The barrel is the earthed tube in which our plasma head's arc burns. It spins at 2,778 rpm inside an aluminium nose and carries the nozzle. Measure from the nose's front face.

- Nose bore: 32.5 mm across for the first 32.5 mm, then 30 mm across to a depth of 47.5 mm. There a shoulder faces backward, and behind it the bore is 33.5 mm across. The barrel enters from behind.
- Nozzle: M26 × 1.5 stub, 11 mm long, with a flat shoulder 36 mm across. It must stay 0.5 mm clear of the nose.
- Fixed ceramic tube: 18 mm outside, its end 41 mm behind the face. It widens to a 28 mm sleeve 56 mm behind the face.

We expect 225 °C at the nozzle, while the belt wheel behind the nose should stay near 70 °C. Air inside is at 3 bar at most. The nozzle must still unscrew after long hot running. Quantity: 300 a year.

Heat must not follow the barrel back to belt and bearings. So only its rear end touches the nose, with a grip 15 mm long and a collar, and ahead of that grip it has a waist 14 mm long, 24 mm outside and 20 mm inside. The waist conducts 16 × 138 × 10⁻⁶ / 0.014 = 0.16 W/K, or 24 W at a difference of 150 K. At the front part's 29.7 mm it would pass 2.7 times as much.

Stainless 304 suits this, since it conducts poorly and stands the heat. The barrel is turned and left unplated. Steel threads can seize when hot, so the nozzle's gets anti-seize paste at each change; whether it still unscrews after long running is to be tested.

The grip is 0.07 mm over the 30 mm bore. A 33 mm collar behind the shoulder takes the air's forward push of at most 0.3 × 707 = 212 N. The front end stands 0.5 mm out of the nose, so the nozzle seats on steel alone.

The 20 mm bore leaves 1 mm round the ceramic tube.

The part in OpenSCAD (millimetres):

```openscad
// Barrel. The earthed electrode. The nozzle seats on its end, clear of the nose, and only its cool rear is pressed in: the thin waist keeps the arc's heat from belt and bearings.
// z = 0 is the barrel's front end, 0.5 mm ahead of the nose's front face; z rises toward the rear.

$fn = 96;

EDGE = 0.3;
HEAD_EDGE = 0.2;
BORE_EDGE = 1;
NOZZLE_THREAD = [26, 1.5];
NOZZLE_STUB = 11;
BARREL_D = 30;
BARREL_BORE = 20;
BARREL_L = 51;
BARREL_COLLAR = [33, 3];
BARREL_GRIP = 15;
BARREL_TIGHT = 0.07;
BARREL_WAIST = [24, 17, 31];

// The half section of a turned piece, from [diameter, z] corners.
module half_section(points) {
    polygon([for (p = points) [p[0] / 2, p[1]]]);
}

module wall_section(outside, inside) {
    half_section(concat(outside, [for (i = [len(inside) - 1 : -1 : 0]) inside[i]]));
}

// The corners of a groove in the diameter d.
function groove(d, size) = [
    [d, size[1]], [size[0], size[1]], [size[0], size[2]], [d, size[2]]
];

BARREL_SEAT_L = BARREL_L - BARREL_COLLAR[1];
BARREL_RELIEF = [NOZZLE_THREAD[0] + 0.4, NOZZLE_STUB, NOZZLE_STUB + 3];
BARREL_HEAD_D = BARREL_D - 0.3;
BARREL_OUTSIDE = concat(
    [[BARREL_HEAD_D - 2 * HEAD_EDGE, 0], [BARREL_HEAD_D, HEAD_EDGE]],
    groove(BARREL_HEAD_D, BARREL_WAIST),
    [
        [BARREL_D + BARREL_TIGHT, BARREL_SEAT_L - BARREL_GRIP],
        [BARREL_D + BARREL_TIGHT, BARREL_SEAT_L],
        [BARREL_COLLAR[0] - 2 * EDGE, BARREL_SEAT_L],
        [BARREL_COLLAR[0], BARREL_SEAT_L + EDGE],
        [BARREL_COLLAR[0], BARREL_L - EDGE],
        [BARREL_COLLAR[0] - 2 * EDGE, BARREL_L]
    ]
);
BARREL_INSIDE = [
    [NOZZLE_THREAD[0], 0],
    [NOZZLE_THREAD[0], BARREL_RELIEF[1]],
    [BARREL_RELIEF[0], BARREL_RELIEF[1]],
    [BARREL_RELIEF[0], BARREL_RELIEF[2]],
    [BARREL_BORE, BARREL_RELIEF[2]],
    [BARREL_BORE, BARREL_L - BORE_EDGE],
    [BARREL_BORE + 2 * BORE_EDGE, BARREL_L]
];

module barrel() {
    rotate_extrude()
        wall_section(BARREL_OUTSIDE, BARREL_INSIDE);
}

barrel();
```
